Each end of a servo motor's rotor core needs a ring from which weight can be drilled to balance the 5.8 kg rotor for 1,500 rpm. It is pressed on a 40 mm shaft and lies against the core, which is 75.6 mm across and carries magnets on its rim, so it must not lead their flux away; at the front it fills the 5 mm between the core and a 46 mm shaft shoulder. The stator opening around it is 86 mm, the rotor may reach 135 °C, and 6,000 rings are needed a year.

Magnets next door rule out plain steel. Aluminium 6061-T6 is non-magnetic, drills easily and is turned from tube with little waste.

The fit has to survive heat, because aluminium grows faster than the steel shaft, by about 0.00046 mm/K on 40 mm. The bore is 39.91, so 0.09 mm of interference at room temperature still leaves nearly 0.04 at 135 °C. At room temperature the stress at the bore is about 160 MPa, within what the alloy bears.

An outside of 75 mm keeps the ring just under the core's rim and puts the drilling as far out as that allows, where each gram counts most. The 5 mm thickness fills the space at the front, and the same ring serves at the rear. All edges have 0.5 mm chamfers, so it starts squarely on the shaft and either face can go first.

The part in build123d (millimetres):

```python
"""Balance ring."""

from build123d import *

lead_in = 0.5
core_bore = 40
ring_d = 75
ring_t = 5


def outline(points, plane=Plane.XY):
    """A closed outline through (x, y) or (x, y, corner radius)."""
    with BuildSketch(plane) as sketch:
        with BuildLine():
            Polyline(*[p[:2] for p in points], close=True)
        make_face()
        for radius in sorted({p[2] for p in points if len(p) > 2}):
            corners = [Vector(p[:2]) for p in points if p[2:] == (radius,)]
            fillet([v for v in sketch.vertices() if any((Vector(v) - c).length < 1e-4 for c in corners)], radius)
    return sketch.sketch


def section(points):
    """A half section through (radius, z), to be revolved about Z."""
    return outline(points, Plane.XZ)


def ring_points(bore, outside, length, edge=lead_in):
    a, b = bore / 2, outside / 2
    return [(a + edge, 0), (b - edge, 0), (b, edge), (b, length - edge), (b - edge, length), (a + edge, length), (a, length - edge), (a, edge)]


ring_bore = core_bore - 0.09

with BuildPart() as ring:
    revolve(section(ring_points(ring_bore, ring_d, ring_t)), Axis.Z)

result = ring.part
```
